Please design the right half of the shell round a serving robot's elbow, 800 a year. Datum: elbow axis at mid-plane, X forward, Y left, Z up; the forearm's centre line is at Z75.

The left half meets it at Y0. Its fixings are M3 threads in the housing at Y−41, X69, Z97.5 and Z52.5, and one at X−81, Z75, behind a stay whose outer face lies at Y−44. Cables loop back to about X−70. In front, at X88, a forearm 110 mm wide and 87 mm high turns about Z75; a pin 8 mm thick, at 34 mm radius, reaches back from it through the seam. The drive that turns it, 48 mm across, passes there too. A pad 32 mm wide and 16 mm long shows on top at X60.

The elbow's lug, radius 42 and 82 mm wide, comes out below; toward the housing it spreads, to X−33 and X68 at Z41. Fully folded, the upper arm points 16° below forward, and its cover, from Y−45 outward, has a 43 mm end radius round the elbow and 54 mm round the shoulder, 210 mm away. Splashes and wiping only.

A large curved shell with bosses, 800 times a year, is a moulding: ABS with 2.2 mm walls and 3° of draft, drawn sideways. It runs from X−101 to the seam. In front it is 55 mm deep, level with the turning forearm.

Where the halves meet along the top and round the tail, the edge is stepped back 0.5 mm. With the other half this makes a 1 mm groove, which hides a small mismatch better than a flush joint would.

A flat wall closes the seam end, 0.8 mm short of X88 at Y0. It has only 0.6° of draft, which keeps the gap to 1.4 mm at Y−55. Its opening is 78 mm across: the pin sweeps to 38 mm radius and needs 1 mm more.

The lower edge is cut away for the lug, and along the folded upper arm's outline with 1.2 mm of clearance at Y−45 and more further out, so the elbow can close fully. Half of the pad's window is cut in the top. The two front screws sit in wells on hollow posts that reach down to the housing, so tightening them doesn't bend the shell. The third holds the tail.

The part in build123d (millimetres):

```python
"""Right elbow cover."""

import math
from collections import namedtuple
from functools import cache
from build123d import *

UPPER_ARM = 210
ELBOW_OFFSET = 75
TRAVEL = {"J1": (-160, 160), "J2": (-120, 120), "J3": (19, 160), "J4": (-160, 160), "J5": (-120, 120), "J6": (-360, 360)}
DRAFT = 1.2
SLOPE = math.tan(math.radians(DRAFT))
PLATE = 3.04
SHEET = 2.28
CLEAR = {2.5: 2.9, 3: 3.4, 4: 4.5, 5: 5.5, 8: 9}
DISC_PCD = 110
HUB_HALF = 41
SHOULDER_R, ELBOW_R, ARM_BACK, ARM_FRONT_R, ARM_WAIST_R = 54, 43, -34, 1500, 8
WELL_D = 8.5
COVER_DRAFT = 1.5
LUG_R = 42
LUG_TOP = 41
GUSSET, LUG_HEEL = [(41, 5), (62, 33), (68, 41)], -33
SEAM_X, SEAM_GAP, SEAM_HALF, FOREARM_HALF = 88, 0.8, 43.5, 55
ELBOW_TAIL, TAIL_R, ELBOW_MID_HALF, TAIL_HALF, ELBOW_CREST_X = -101, 34, 41, 49, SEAM_X + 20
ELBOW_COVER_WALL, ELBOW_COVER_DRAFT, ELBOW_COVER_REBATE, FOREARM_EDGE = 2.2, 3, 0.5, 6
ELBOW_COVER_SCREWS = [(69, 97.5), (69, 52.5)]
ELBOW_TIE_X = -81
ELBOW_WELL_FLOOR = 48
ELBOW_NOTCH = (22, 51.5, 28, 39)
ELBOW_OVAL = (32, 16)
ELBOW_OVAL_AT = (60, 118)
Stop = namedtuple("Stop", "radius pin length depth pull")
Buffer = namedtuple("Buffer", "overrun stroke shoe_t pad_t")
STOP = {"J1": Stop(DISC_PCD / 2, 10, 20, 7.5, 0), "J2": Stop(40, 10, 18, 6.5, 6), "J3": Stop(33.5, 8, 18, 6.5, 5), "J4": Stop(34, 8, 22, 5, 0), "J5": Stop(23.5, 4, 10, 4, 2.5)}
BUFFER = {"J1": Buffer(4, 3.5, PLATE, 4), "J2": Buffer(3, 2, PLATE, 4), "J3": Buffer(4, 2.2, PLATE, 4), "J5": Buffer(4, 1.5, SHEET, 2)}
STOP_PLAY = 1
FRONT = (1, 0, 0)
BACK = (-1, 0, 0)
LEFT = (0, 1, 0)
RIGHT = (0, -1, 0)
UP = (0, 0, 1)


def facing(way, x=0, y=0, z=0, along=None):
    """A place whose Z points that way."""
    return Plane((x, y, z), x_dir=along or (LEFT if way[0] else FRONT), z_dir=way).location


ELBOW_PAD = facing(UP, ELBOW_OVAL_AT[0], 0, ELBOW_OVAL_AT[1], along=LEFT)


def side(y):
    """The plane at y on which a side view (x, z) is sketched; its normal is -Y."""
    return Plane.XZ.offset(-y)


def polygon(points, plane=Plane.XZ, corner=0):
    with BuildSketch(plane) as sketch:
        turn = sum(a[0] * b[1] - b[0] * a[1] for a, b in zip(points, [*points[1:], points[0]]))
        Polygon(*(points if turn > 0 else points[::-1]), align=None)
        if corner:
            fillet(sketch.vertices(), corner)
    return sketch.sketch


def panel(plane, x0, x1, y0, y1, corner=0):
    return polygon([(x0, y0), (x1, y0), (x1, y1), (x0, y1)], plane, corner)


def peg(x, z, d, y0, y1, draft=COVER_DRAFT):
    """A round boss or well along Y, d across at y0; with a positive draft it widens toward y1."""
    with BuildPart() as form:
        revolve(polygon([(0, y0), (d / 2, y0), (d / 2 + abs(y1 - y0) * math.tan(math.radians(draft)), y1), (0, y1)], Plane.XY), Axis.Y)
    return Pos(x, 0, z) * form.part


def crown_edges(part):
    """The edges round a cover's outer face."""
    return max(part.faces(), key=lambda face: face.center().Y).edges()


def oval(place, size):
    with BuildSketch(Plane(place)) as sketch:
        Ellipse(size[0] / 2, size[1] / 2)
    return sketch.sketch


def arm_outline(y, inset):
    """Two round ends, joined by a long arc in front and a set-in straight behind."""
    lower, upper = ARM_FRONT_R - SHOULDER_R, ARM_FRONT_R - ELBOW_R
    z = (UPPER_ARM**2 + lower**2 - upper**2) / (2 * UPPER_ARM)
    pivot = Vector(-math.sqrt(lower**2 - z**2), z)
    low, high = [pivot + (Vector(0, end) - pivot).normalized() * (ARM_FRONT_R - inset) for end in (0, UPPER_ARM)]
    big, small, back = SHOULDER_R - inset, ELBOW_R - inset, ARM_BACK + inset
    waists = [(back, UPPER_ARM - math.sqrt(small**2 - back**2)), (back, math.sqrt(big**2 - back**2))]
    with BuildSketch(side(y)) as outline:
        with BuildLine():
            RadiusArc(low, high, inset - ARM_FRONT_R)
            ThreePointArc(high, (0, UPPER_ARM + small), waists[0])
            Line(*waists)
            ThreePointArc(waists[1], (0, -big), low)
        make_face()
        fillet(outline.vertices().group_by(Axis.X)[0], ARM_WAIST_R + inset)
    return outline.sketch


def drafted(sketch, way, height, draft):
    """A prism that narrows along way."""
    face = sketch.face()
    return Solid.extrude_taper(face if face.normal_at().dot(Vector(way)) > 0 else -face, Vector(way) * height, draft)


def elbow_outline(y, inset):
    nose, radius, far = ELBOW_TAIL + TAIL_R, TAIL_R - inset, ELBOW_CREST_X
    lean = math.radians(9)
    top = [(nose - radius * math.sin(lean), radius * math.cos(lean)), (0, ELBOW_MID_HALF - inset), (far, SEAM_HALF - inset)]
    with BuildSketch(side(y)) as outline:
        with BuildLine():
            for way in (-1, 1):
                Spline([(x, ELBOW_OFFSET + way * z) for x, z in top], tangents=[(math.cos(lean), way * math.sin(lean)), (1, 0)])
            ThreePointArc((top[0][0], ELBOW_OFFSET + top[0][1]), (nose - radius, ELBOW_OFFSET), (top[0][0], ELBOW_OFFSET - top[0][1]))
            Line((far, ELBOW_OFFSET + top[2][1]), (far, ELBOW_OFFSET - top[2][1]))
        make_face()
    return outline.sketch


@cache
def elbow_cover_skin(inset=0):
    """One half of the elbow's shell, with a flat end wall at the seam."""
    far = ELBOW_CREST_X
    with BuildPart() as skin:
        add(drafted(elbow_outline(0, inset), LEFT, FOREARM_HALF + 2, ELBOW_COVER_DRAFT))
        with BuildSketch():
            with BuildLine():
                flank = TangentArc((far, FOREARM_HALF - inset), (ELBOW_TAIL - 1, TAIL_HALF - inset), tangent=(-1, 0))
                Polyline(flank @ 1, (ELBOW_TAIL - 1, -1), (far, -1), flank @ 0)
            make_face()
        extrude(amount=2 * ELBOW_OFFSET, dir=UP, mode=Mode.INTERSECT)
        split(bisect_by=Plane.YZ.offset(SEAM_X + 10), keep=Keep.BOTTOM)
        chamfer(crown_edges(skin.part).sort_by(Axis.X)[:-1], FOREARM_EDGE - 0.6 * inset)
        fillet([e for e in skin.edges() if min(v.Y for v in e.vertices()) > 1 and e.center().X < SEAM_X and abs(e.tangent_at(0.5).Y) < 0.4], 4 - inset)
        split(bisect_by=Plane((SEAM_X - SEAM_GAP - inset, 0, 0), z_dir=(1, SLOPE / 2, 0)), keep=Keep.BOTTOM)
    return skin.part


def elbow_cover_wells():
    """Bosses, wells and holes; the two in front go down to the housing, the one behind meets the stay or, in the left half, a post from it."""
    out, tie = FOREARM_HALF + 2, HUB_HALF + PLATE
    floors = [(x, z, ELBOW_WELL_FLOOR, HUB_HALF) for x, z in ELBOW_COVER_SCREWS] + [(ELBOW_TIE_X, ELBOW_OFFSET, tie + 2, tie)]
    return ([peg(x, z, WELL_D + 3, floor - 2, out) for x, z, floor, _ in floors] + [peg(x, z, 7.5, foot, floor) for x, z, floor, foot in floors[:2]],
            [peg(x, z, WELL_D, floor, out) for x, z, floor, _ in floors],
            [peg(x, z, CLEAR[3], foot, floor, 1) for x, z, floor, foot in floors])


@cache
def elbow_cover_windows():
    """Ways for the lug, for the upper arm's cover as the elbow folds, for the oval pad, and for the forearm's drive and stop pin; the forearm hides the last at every angle."""
    with BuildPart() as rebate:  # with its twin it makes the groove along the top and round the tail
        extrude(polygon([(ELBOW_TAIL - 1, 0), (LUG_HEEL, 0), (0, LUG_TOP), (SEAM_X, ELBOW_OFFSET), (SEAM_X, 2 * ELBOW_OFFSET), (ELBOW_TAIL - 1, 2 * ELBOW_OFFSET)], side(ELBOW_COVER_REBATE)),
                2 * ELBOW_COVER_REBATE)
        add(drafted(elbow_outline(2 * ELBOW_COVER_REBATE, ELBOW_COVER_REBATE), RIGHT, 4 * ELBOW_COVER_REBATE, ELBOW_COVER_DRAFT), mode=Mode.SUBTRACT)
    with BuildPart() as windows:
        add(rebate.part)
        extrude(polygon([(-LUG_R + 1, 20), (GUSSET[1][0] - 6, 20), (GUSSET[2][0] + 3, LUG_TOP), (LUG_HEEL, LUG_TOP + 4)], side(-1)), -HUB_HALF - 1.5, taper=COVER_DRAFT)
        folded = Rot(0, 90 - TRAVEL["J3"][1] - BUFFER["J3"].overrun, 0) * Pos(0, 0, -UPPER_ARM)
        extrude(folded * arm_outline(FOREARM_HALF + 2, -1.5), FOREARM_HALF + 2 - HUB_HALF, taper=COVER_DRAFT)
        add(drafted(panel(side(HUB_HALF), *ELBOW_NOTCH, 1), LEFT, FOREARM_HALF + 2 - HUB_HALF, COVER_DRAFT))
        extrude(oval(ELBOW_PAD * Pos(0, 0, 2), [s + 1.6 for s in ELBOW_OVAL]), -8)
        with BuildSketch(Plane(facing(BACK, SEAM_X, 0, ELBOW_OFFSET, along=RIGHT))):
            Circle(STOP["J4"].radius + STOP["J4"].pin / 2 + STOP_PLAY)
        extrude(amount=2 * ELBOW_COVER_WALL)
    return windows.part


@cache
def elbow_cover_room():
    with BuildPart() as room:
        add(elbow_cover_skin(ELBOW_COVER_WALL))
        add(elbow_cover_wells()[0], mode=Mode.SUBTRACT)
    return room.part


@cache
def make_left_elbow_cover():
    _, wells, holes = elbow_cover_wells()
    with BuildPart() as cover:
        add(elbow_cover_skin())
        add(elbow_cover_room(), mode=Mode.SUBTRACT)
        add(elbow_cover_windows(), mode=Mode.SUBTRACT)
        add(wells + holes, mode=Mode.SUBTRACT)
    return cover.part


@cache
def make_right_elbow_cover():
    with BuildPart() as cover:
        mirror(make_left_elbow_cover(), Plane.XZ)
    return cover.part


result = make_right_elbow_cover()
```
